This is the front plate of a closed fan impeller; it covers the open edges of nine blades. Make 50,000 a year.
- Impeller: glass-filled nylon (PA6-GF30), Ø68, up to 22,000 rpm.
- Each blade has two studs, 1.3 mm long and Ø1.8 at the tip. They stand at radii 19.5 and 30.6, the outer one 31.4° clockwise of the inner, seen from the impeller's back. The pattern repeats every 40°.
- A fixed inlet nozzle, Ø26.4 outside, ends 0.4 mm short of the plate's outer face. Air must not leak back round it, and nothing may touch it; allow 0.6 mm or more.
- The deck's foam lies 4 mm from the plate's outer face.
- The joint must have no play, as the fan is balanced once.

The studs are PA6-GF30, and welding needs the same plastic, so the shroud is moulded in it too. At 78 m/s a spinning ring pulls with 1,360 x 78² = 8.3 MPa. Even tripled beside a hole, that is 25 MPa, which this material bears.

The plate is 1.4 mm thick, so the studs end just inside its outer face. Each of the 18 holes has a 1.88 mm mouth that locates its stud, then narrows to 1.4 mm. Ultrasonic welding melts the 0.2 mm overlap all round, and the melt takes up the play.

Round the eye a skirt reaches 2.4 mm forward over the nozzle. Its bore is 27.8 mm, so the gap is 0.7 mm all round and overlaps the nozzle by 2 mm. Leaking air has to take that narrow way. The skirt still clears the foam by 1.6 mm.

The model, in build123d:

```python
"""Impeller shroud. z = 0 is its inner face, on the blades' edges; the outer face is at z = -1.4, and the impeller's back lies toward +z."""

import math
from build123d import *

IMPELLER_R = 34
INLET_R = 12
BLADES = 9
IMPELLER_T = 1.4
EYE_DOWN = 2.4
BLADE_ARC = ((14.5, 0), (24, -36), (33.2, -60))  # radius and angle along a backward-curved blade
PEG_D, PEG_SHEAR, PEG_LEAD, PEGS_ALONG = 1.8, 0.2, 0.3, (0.27, 0.85)  # two studs on each blade; each is a shear joint, welded ultrasonically


def polar(r, angle, centre=(0, 0)):
    return centre[0] + r * math.cos(math.radians(angle)), centre[1] + r * math.sin(math.radians(angle))


def turned(*profile):
    """A closed profile of (r, z) points, revolved about z."""
    return Solid.revolve(Face(Wire.make_polygon([(r, 0, z) for r, z in profile])), 360, Axis.Z)


def blade_line():
    return Edge.make_three_point_arc(*[polar(r, a) for r, a in BLADE_ARC])


def pegs():
    return [Rot(0, 0, 360 * k / BLADES) * Pos(blade_line() @ t) for k in range(BLADES) for t in PEGS_ALONG]


eye = INLET_R + 1.9
with BuildPart() as shroud:
    add(turned((eye, -IMPELLER_T - EYE_DOWN), (eye + 1.2, -IMPELLER_T - EYE_DOWN), (eye + 1.3, -IMPELLER_T), (IMPELLER_R, -IMPELLER_T), (IMPELLER_R, 0), (eye + 0.05, 0)))
    r, mouth = PEG_D / 2 - PEG_SHEAR, PEG_D / 2 + 0.04  # each hole's mouth takes its stud before the weld; the melt then leaves no play
    with Locations(*pegs()):
        add(turned((0, -IMPELLER_T), (r, -IMPELLER_T), (r, -PEG_LEAD - PEG_SHEAR), (mouth, -PEG_LEAD), (mouth + 0.02, 0), (0, 0)), mode=Mode.SUBTRACT)

result = shroud.part
```
